We need the long member for each side of a wheeled wall-scraping machine. Measure from the trolley's front face and from the floor.

- Two castor plates, 82 x 62 mm, sit under it with their tops at 130 mm and their centres at 43 and 459 mm.
- A cross-member 75 mm wide passes beneath at 250 mm and carries the mast.
- A 30 mm square rear member meets its inner side at 485 mm.
- A 30 mm square handle post stands on it there, with its foot at 160 mm.
- A ballast bar, 25 x 25 x 330 mm, must be stowed inside its outline.

The cross-member brings in 200 N and a pitching moment of 52 N m. The trolley may be 510 mm long, end closures of 2 mm included. It gets wet lime and a daily wipe-down. We need 600 a year.

The castor tops and the handle foot leave exactly 30 mm of height, and the ballast needs a 25 mm space inside. A 30 x 30 x 1.5 mm box tube gives a 27 mm bore, so the bar slides in with 1 mm on each side.

Between castors 416 mm apart, the cross-member's load gives 200 N x 104 mm = 21 N m, and the pitching moment adds about 26 N m. On a section modulus of 1,500 mm³, with the corners' radii taken off, that is 31 MPa, which is low for stainless 304. Stainless also stands the lime and needs no paint.

The tube is sawn square to 498 mm. With a 2 mm plug head at each end, the trolley measures 502 mm. There are no holes: everything outside is welded on, and the open ends let hot air out during welding and the ballast in afterwards.

CAD program (FreeCAD, mm):

```python
"""Side rail. z runs to the rear along the tube's axis, 145 mm above the floor; z = 0 is its front end, 2 mm behind the trolley's front face."""

import FreeCAD as App
import Part
from FreeCAD import Vector

CORNER = 0.5  # the box tube's corner radius is wall + CORNER
BASE_L = 500
RAIL_W, RAIL_H, RAIL_WALL = 30, 30, 1.5
PLUG_HEAD = 2
RAIL_L = BASE_L - PLUG_HEAD


def rounded_bar(w, h, radius, length):
    """A bar along z from z = 0, centred on the axis, with its long edges rounded."""
    bar = Part.makeBox(w, h, length, Vector(-w / 2, -h / 2, 0))
    long_edges = [e for e in bar.Edges if abs(e.CenterOfMass.z - length / 2) < 1e-6 and e.BoundBox.ZLength > length / 2]
    return bar.makeFillet(radius, long_edges)


outside = rounded_bar(RAIL_W, RAIL_H, RAIL_WALL + CORNER, RAIL_L)
inside = rounded_bar(RAIL_W - 2 * RAIL_WALL, RAIL_H - 2 * RAIL_WALL, CORNER, RAIL_L)

result = outside.cut(inside)
Part.show(result)
```
